One finger must free this part, and without that finger it must hold a power supply in its bay against a 120 N pull. In mm, x is right of centre, y behind the face, z above the underside.

- Module's right wall: x 40.25 to 41.25, open ahead of y 42.7 (z 5.8 to 32.3 at y 10 to 23, narrowing behind that to z 12.5 to 28.9), with countersunk 2.6 holes at y 61.5 and 71, z 19.
- Bay wall: 0 to 1 outside ours. Two openings, 8 high and 12.5 long, centred at z 11 and 27, front edges at y 10.5.
- Faceplate, y 0 to 1: window from x 34.1 outward, z 12.6 to 25.4. Behind it a flange with its inner face at x 40.25 can act as the outer stop.
- Button: slides on from the front at x 34.8, z 19. Its socket is 10 high, from y −19.2 to −8, with a 1.3 web across the middle ahead of y −9.6 and an eye underneath at y −14 to −10.4.

The finger presses toward the centre at y −14.5, with 15 N at most. No separate spring, please. 100,000 a year.

A single strip can be catch, spring and lever at once. It is 420 stainless steel, stamped soft in a progressive die and hardened, because full travel, at about 12.5 N with preload, puts 12.5 × 76 / (7.4 × 0.91² / 6) = 930 MPa on the section at the first rivet hole.

Thickness follows from the finger. Over the 74 mm from the strip's root, at y 59.5, to the finger, the rate is 3 × 200,000 × 0.75 / 74³ = 1.1 N/mm, so the 7.4 mm travel takes 8.2 N and leaves room for preload. A 1.2 mm strip would need 19 N.

A strip that only touches the flange has no preload, and full travel takes 8.2 N, not 12.5. Before hardening, this one is therefore set 4° outward at its rear joggle, so that when free it stands 4.3 / 1.1 = 3.9 mm further out at the finger. The program draws it free; the places given below are those it takes once the flange holds it back. While the faceplate slides on, the strip is pressed in by those 3.9 mm to pass inside the flange.

The strip is riveted inside the wall and steps out flush with it in the opening. There it carries two hoods, 2.3 mm proud, so at least 1.3 mm engages at the widest gap. Each has a ramp of about 12° toward the rear, which bends the strip on the way in, and a square front edge at y 11 that holds.

Ahead of the face it steps 5 mm inward to the button. The prong is forked for the web, and a 0.6 mm barb on its lower edge catches in the eye.

CAD program (FreeCAD, mm):

```python
"""Latch."""

import FreeCAD as App
import Part
from FreeCAD import Vector
from math import cos, radians, sin, tan

WIDTH = 82.5
T = 1
SIDE = WIDTH / 2
JOGGLE_ANGLE = 28
LATCH_T, LATCH_R, LATCH_Z, LATCH_ROOT, LATCH_END = 0.91, 1.4, 19, 59.5, 76
CATCH_Y, CATCH_L, CATCH_W, CATCH_H, CATCH_OFF = 11, 11, 7, 2.3, 8  # lanced hoods with flat facets
TONGUE_H, TONGUE_X, TONGUE_STEP, TONGUE_TIP, PRONG_H = 12, 34.8, -6.1, -19, 10
LATCH_FLUSH, ROOT_H = (6.6, 41.5), 10  # flush with the wall between two joggles; the root is riveted inside it
LATCH_SET = 4  # degrees outward at the rear joggle when free; the flange holds the strip back, which preloads it
BARB_Y, BARB_H = -10.5, 0.6
FORK_W, FORK_END = 1.35, -9.3  # the prong straddles a web in the button, so that this cannot tip
RIVETS = (61.5, 71)
RIVET_D = 2.5
BUTTON_BACK = -8
CATCHES = [(SIDE, CATCH_Y + CATCH_L / 2, LATCH_Z + side * CATCH_OFF) for side in (-1, 1)]


def folded(*points, t, r):
    """Section of a sheet along its middle line, bent at every corner."""
    middle = [Vector(x, y, LATCH_Z) for x, y in points]

    def beside(point, along):
        """The point on the sheet's left face, looking along the sheet."""
        return point + Vector(-along.y, along.x, 0) * (t / 2)

    edges = []
    start = beside(middle[0], (middle[0] - middle[1]).normalize())
    for path in (middle, middle[::-1]):  # up one face of the sheet and back down the other
        at, *corners, end = path
        stop = beside(at, (corners[0] - at).normalize())
        edges.append(Part.LineSegment(start, stop).toShape())
        start = stop
        for corner, beyond in zip(corners, corners[1:] + [end]):
            into, out = (corner - at).normalize(), (beyond - corner).normalize()
            bend = into.getAngle(out)
            setback = (r + t / 2) * tan(bend / 2)
            stop = beside(corner - into * setback, into)
            edges.append(Part.LineSegment(start, stop).toShape())
            start, stop = stop, beside(corner + out * setback, out)
            inward = (out - into).normalize()
            centre = corner + inward * ((r + t / 2) / cos(bend / 2))
            halfway = centre - inward * (start - centre).Length
            edges.append(Part.Arc(start, halfway, stop).toShape())
            start, at = stop, corner
        stop = beside(end, (end - at).normalize())
        edges.append(Part.LineSegment(start, stop).toShape())
        start = stop
    return Part.Face(Part.Wire(edges))


def run(angle=JOGGLE_ANGLE):
    """Length of the slope of a joggle that steps over one sheet."""
    return T / tan(radians(angle))


flush, (front, back) = SIDE - LATCH_T / 2, LATCH_FLUSH
# The front is drawn as the flange holds it, with the root askew by the set; at the end the whole turns until the root is straight
root_end = (flush - T + sin(radians(LATCH_SET)) * (LATCH_END - back),
            back + cos(radians(LATCH_SET)) * (LATCH_END - back))
tongue, prong, wing, wing_back = TONGUE_H / 2, PRONG_H / 2, CATCH_OFF + CATCH_W / 2 + 1, CATCH_Y + CATCH_L + 1
edge = [(BUTTON_BACK, prong), (BUTTON_BACK, tongue), (CATCH_Y - 1, tongue), (CATCH_Y - 1, wing), (wing_back, wing),
        (wing_back, 7.2), (LATCH_ROOT, ROOT_H / 2), (LATCH_END, ROOT_H / 2)]

corners = [(TONGUE_TIP, prong - 1), (TONGUE_TIP, 1 - prong), (TONGUE_TIP + 1, -prong),
           (BARB_Y - 3, -prong), (BARB_Y, -prong - BARB_H), (BARB_Y, -prong),
           *[(y, -z) for y, z in edge], *edge[::-1], (TONGUE_TIP + 1, prong)]
outline = Part.Face(
    Part.makePolygon([Vector(0, y, LATCH_Z + z) for y, z in corners + corners[:1]])
).extrude(Vector(WIDTH, 0, 0))
rivet_holes = [
    Part.makeCylinder((RIVET_D + 0.1) / 2, SIDE, Vector(0, y, LATCH_Z), Vector(1, 0, 0))
    for y in RIVETS
]
fork = Part.makeBox(SIDE, -TONGUE_TIP, FORK_W, Vector(0, FORK_END + TONGUE_TIP, LATCH_Z - FORK_W / 2))

section = folded(root_end, (flush - T, back), (flush, back - run()), (flush, front + run()), (flush - T, front),
                 (flush - T, TONGUE_STEP), (TONGUE_X, TONGUE_STEP), (TONGUE_X, TONGUE_TIP), t=LATCH_T, r=LATCH_R)
section.translate(Vector(0, 0, -wing))
latch = section.extrude(Vector(0, 0, 2 * wing)).common(outline.cut(fork))


def rectangle(x, y, z, length, width):
    """A wire across X, centred on the point."""
    l, w = length / 2, width / 2
    return Part.makePolygon([Vector(x, y + j * l, z + k * w)
                             for j, k in ((-1, -1), (1, -1), (1, 1), (-1, 1), (-1, -1))])


def hood(x, y, z):
    """A ramp toward the rear, a square face toward the front."""
    base = rectangle(x, y, z, CATCH_L, CATCH_W)
    top = rectangle(x + CATCH_H, CATCH_Y + 0.05, z, 0.1, CATCH_W - 2 * CATCH_H)
    return Part.makeLoft([base, top], True, True)


for x, y, z in CATCHES:
    latch = latch.fuse(hood(x, y, z)).cut(hood(x - LATCH_T, y, z))

result = latch.rotated(Vector(flush - T, back, 0), Vector(0, 0, 1), LATCH_SET).cut(rivet_holes)
Part.show(result)
```
